- **Job:** the mounting flange of a servo motor, which also holds its fixed bearing and shaft seal. Datum: flange face, z towards the motor.
- **Machine side:** 140 mm square flange; pilot 110 j6 standing 3.5 out; four 11 mm holes on a 165 circle and four M8 threads on a 130 circle, all on the diagonals. The face must seat flat.
- **Motor frame:** starts at z 18, bore 122 JS7; M6 threads on a 142 circle at 60, 120, 240 and 300°; 4 mm dowel at (20, -64).
- **Bearing:** 30 x 55 x 13, z 16 to 29, clamped by a flat plate with three M5 screws on a 68 circle at 0, 120 and 240°.
- **Seal:** 30 x 52 x 7, from z 5, fitted from the front. A 37 mm circlip passes first.
- **Winding:** outside radius 39, stay below z 29.
- **Loads:** 694 N radial at the bearing, 180 N along the shaft towards the motor, 45.1 N m about the axis.
- **Surroundings:** coolant splash, IP65.
- **Yearly:** 1,500.

One casting has to align pilot, bearing and frame, so I cast it in A356 in a steel die and turn those seats. Draft is 2°.

The flange is 18 mm thick at its rim, but a recess in front thins the web to 8 mm, which keeps the casting's walls more even. Six 5 mm ribs tie the bearing hub to the spigot. The hub has 6.5 mm of wall and ends at z 28.8, so the bearing stands 0.2 proud and the plate really clamps it. Behind the seal a 48 mm throat lets the circlip through and leaves a shoulder for the bearing.

The spigot is 121.98 mm, 8 long, with an O-ring groove. The M6 heads sink into 8 mm counterbores, below the flange face. At only 2 kN per screw and 0.15 friction the joint holds 4 × 2000 × 0.15 × 0.071 = 85 N m.

The three M5 holes run through into the recess, so their threads must be sealed. Four blind 13.5 mm holes share the 142 circle.

The model, in build123d:

```python
"""Front shield."""

import math
from build123d import *

DRAFT = 2
CAST_R = 2
SLOPE = math.tan(math.radians(DRAFT))
EDGE = 0.5  # lead-in chamfers
CLEARANCE = {2.5: 2.7, 3: 3.4, 4: 4.5, 5: 5.5, 6: 6.6}
TAP_DRILL = {2.5: 2.05, 3: 2.5, 4: 3.3, 5: 4.2, 6: 5, 8: 6.8, 10: 8.5}
DRILL_POINT = 140
FLANGE, FLANGE_R, FLANGE_T = 140, 10, 18
PILOT_D, PILOT_H = 110, 3.5
MOUNT_CIRCLE, MOUNT_D = 165, 11
FACE_CIRCLE, FACE_THREAD = 130, (8, 12, 14.5)  # thread, tapped depth, drilled depth
DIAGONALS = (45, 135, 225, 315)
RECESS_RIM_D, RECESS_FLOOR_D, RECESS_Z = 103, 95, 7
NOTCH_ANGLES, NOTCH_SPAN = (60, 120, 240, 300), 24
SEAL_HUB_D, SEAL_HUB_Z = 57, 4
CHANNEL_CIRCLE = 142
FRONT_SCREW_ANGLES, REAR_SCREW_ANGLES = (60, 120, 240, 300), (30, 150, 210, 330)
COUNTERBORE_D, COUNTERBORE_DEPTH = 13.5, 8
BLIND_DEPTH = 12  # the four side holes are blind
FRONT_BEARING, FRONT_BEARING_X = (30, 55, 13), 16
SEAL = (30, 52, 7)
SEAL_X = 5
THROAT_D = 48
WEB_Z = 15
FRONT_BEARING_END, NIP = FRONT_BEARING_X + FRONT_BEARING[2], 0.2  # the outer ring stands proud, so the retainer squeezes it
FRONT_HUB_D, FRONT_HUB_Z = 68, FRONT_BEARING_END - NIP
RETAINER_CIRCLE, RETAINER_ANGLES, RETAINER_SCREW = 68, (0, 120, 240), 5
RETAINER_BOSS_D = 11
RIB_T, RIB_H, RIBS = 5, 7, 6
SPIGOT_L, SPIGOT_WALL, SPIGOT_PLAY = 8, 6, 0.02
SHIELD_GROOVE = (2.7, 1.6)
DOWEL_L = 12
DOWEL_DEPTH = 8
DOWEL_HOLE = 4.1
DOWEL_AT = (20, -64)
FRONT_SEAT_D = 122
SHIELD_THREAD = (6, 18)  # thread, tapped depth


def polar(radius, angle):
    return radius * math.cos(math.radians(angle)), radius * math.sin(math.radians(angle))


def on_circle(diameter, angles):
    return [polar(diameter / 2, angle) for angle in angles]


def outline(points, plane=Plane.XZ):
    """A closed sketch through the points; a third number rounds that corner."""
    with BuildSketch(plane) as sketch:
        Polygon(*[point[:2] for point in points], align=None)
        for u, v, radius in (point for point in points if len(point) == 3):
            fillet(sketch.vertices().sort_by_distance((u, v, 0))[0], radius)
    return sketch.sketch


def tapped_hole(thread, tapped, drilled):
    """The room of a blind tapped hole, down from z = 0, with the drill's point."""
    core = TAP_DRILL[thread] / 2
    point = core / math.tan(math.radians(DRILL_POINT / 2))
    with BuildPart() as hole:
        revolve(outline([(0, 0), (thread / 2, 0), (thread / 2, -tapped), (core, -tapped), (core, -drilled), (0, -drilled - point)]), Axis.Z)
    return hole.part


def facing_front(z):
    """A face that looks toward the shaft end. Its y runs the other way."""
    return Plane((0, 0, z), x_dir=(1, 0, 0), z_dir=(0, 0, -1))


def spigot(diameter, root, way, length=SPIGOT_L, groove=SHIELD_GROOVE, play=SPIGOT_PLAY):
    """The outside of a spigot with its O-ring groove, from the root to the chamfered end."""
    radius, (width, depth) = (diameter - play) / 2, groove
    near, far = root + way * (length - width) / 2, root + way * (length + width) / 2
    bottom = diameter / 2 - depth
    return [(radius, root), (radius, near), (bottom, near), (bottom, far), (radius, far), (radius, root + way * (length - EDGE)), (radius - EDGE, root + way * length)]


FRONT_SPIGOT_BORE = FRONT_SEAT_D - 2 * SPIGOT_WALL
FRONT_RECESS = [(RECESS_RIM_D / 2, -PILOT_H), (RECESS_FLOOR_D / 2, RECESS_Z, 2), (SEAL_HUB_D / 2 + 2, RECESS_Z, 2), (SEAL_HUB_D / 2, SEAL_HUB_Z)]
FRONT_SEAL_BORE = [(SEAL[1] / 2 + EDGE, SEAL_HUB_Z), (SEAL[1] / 2, SEAL_HUB_Z + EDGE), (SEAL[1] / 2, SEAL_X + SEAL[2]), (THROAT_D / 2, SEAL_X + SEAL[2])]
FRONT_BEARING_BORE = [(THROAT_D / 2, FRONT_BEARING_X), (FRONT_BEARING[1] / 2, FRONT_BEARING_X), (FRONT_BEARING[1] / 2, FRONT_HUB_Z - EDGE), (FRONT_BEARING[1] / 2 + EDGE, FRONT_HUB_Z)]
FRONT_HOLLOW = [(FRONT_HUB_D / 2, FRONT_HUB_Z), (FRONT_HUB_D / 2 + (FRONT_HUB_Z - WEB_Z) * SLOPE, WEB_Z, 3),
                (FRONT_SPIGOT_BORE / 2 - (FLANGE_T + SPIGOT_L - WEB_Z) * SLOPE, WEB_Z, 3), (FRONT_SPIGOT_BORE / 2, FLANGE_T + SPIGOT_L)]
FRONT_SPIGOT = spigot(FRONT_SEAT_D, FLANGE_T, 1)
PILOT = [(PILOT_D / 2, 0), (PILOT_D / 2, EDGE - PILOT_H), (PILOT_D / 2 - EDGE, -PILOT_H)]
FRONT_SECTION = [*FRONT_RECESS, *FRONT_SEAL_BORE, *FRONT_BEARING_BORE, *FRONT_HOLLOW, *FRONT_SPIGOT[::-1], (FRONT_SPIGOT[0][0], 0), *PILOT]


def front_shield_body(section, stock=0):
    """The flange round a turned section, with its ribs, screw bosses and notches; stock lies on its flat faces."""
    with BuildPart() as body:
        with BuildSketch(Plane.XY.offset(-stock)):
            RectangleRounded(FLANGE + 2 * stock * SLOPE, FLANGE + 2 * stock * SLOPE, FLANGE_R + stock * SLOPE)
        extrude(amount=FLANGE_T + 2 * stock, taper=DRAFT)
        Cylinder(FRONT_SEAT_D / 2 - 3, 4 * FLANGE_T, mode=Mode.SUBTRACT)
        revolve(outline(section), Axis.Z)
        with BuildSketch(Plane.XY.offset(WEB_Z - 1)):  # ribs
            with PolarLocations((FRONT_HUB_D + FRONT_SPIGOT_BORE) / 4, RIBS, 30):
                Rectangle((FRONT_SPIGOT_BORE - FRONT_HUB_D) / 2 + 3, RIB_T)
        extrude(amount=RIB_H + 1, taper=DRAFT)
        fillet(body.edges(Select.NEW), CAST_R)
        with Locations(Plane.XY.offset(WEB_Z - 1)), Locations(*on_circle(RETAINER_CIRCLE, RETAINER_ANGLES)):
            height = FRONT_HUB_Z + stock - WEB_Z + 1
            Cone(RETAINER_BOSS_D / 2 + height * SLOPE, RETAINER_BOSS_D / 2, height, align=(Align.CENTER, Align.CENTER, Align.MIN))
        notch = [(RECESS_FLOOR_D / 2 - 3, RECESS_Z), (RECESS_RIM_D / 2 - 0.8, RECESS_Z, 1), (RECESS_RIM_D / 2 - 0.2, -PILOT_H), (RECESS_FLOOR_D / 2 - 3, -PILOT_H)]
        for angle in NOTCH_ANGLES:
            revolve(outline(notch, Plane.XZ.rotated((0, 0, angle - NOTCH_SPAN / 2))), Axis.Z, NOTCH_SPAN, mode=Mode.SUBTRACT)
    return body.part


with BuildPart() as shield:
    add(front_shield_body(FRONT_SECTION))
    chamfer(shield.faces().filter_by(Plane.XY).filter_by_position(Axis.Z, -EDGE, EDGE).sort_by(SortBy.AREA)[-1].outer_wire().edges(), EDGE)
    with Locations(facing_front(0)):
        with Locations(*on_circle(MOUNT_CIRCLE, DIAGONALS)):
            CounterSinkHole(MOUNT_D / 2, MOUNT_D / 2 + EDGE, counter_sink_angle=90)
        with Locations(*on_circle(FACE_CIRCLE, DIAGONALS)):
            CounterSinkHole(FACE_THREAD[0] / 2, FACE_THREAD[0] / 2 + EDGE, FACE_THREAD[1], 90)
            add(tapped_hole(*FACE_THREAD), mode=Mode.SUBTRACT)
        with Locations(*on_circle(CHANNEL_CIRCLE, FRONT_SCREW_ANGLES)):
            CounterBoreHole(CLEARANCE[SHIELD_THREAD[0]] / 2, COUNTERBORE_D / 2, COUNTERBORE_DEPTH)
        with Locations(*on_circle(CHANNEL_CIRCLE, REAR_SCREW_ANGLES)):
            Hole(COUNTERBORE_D / 2, BLIND_DEPTH)
    with Locations(*on_circle(RETAINER_CIRCLE, RETAINER_ANGLES)):
        Hole(RETAINER_SCREW / 2)
    with Locations((*DOWEL_AT, FLANGE_T)):
        Hole(DOWEL_HOLE / 2, DOWEL_L - DOWEL_DEPTH + 1)

result = shield.part
```
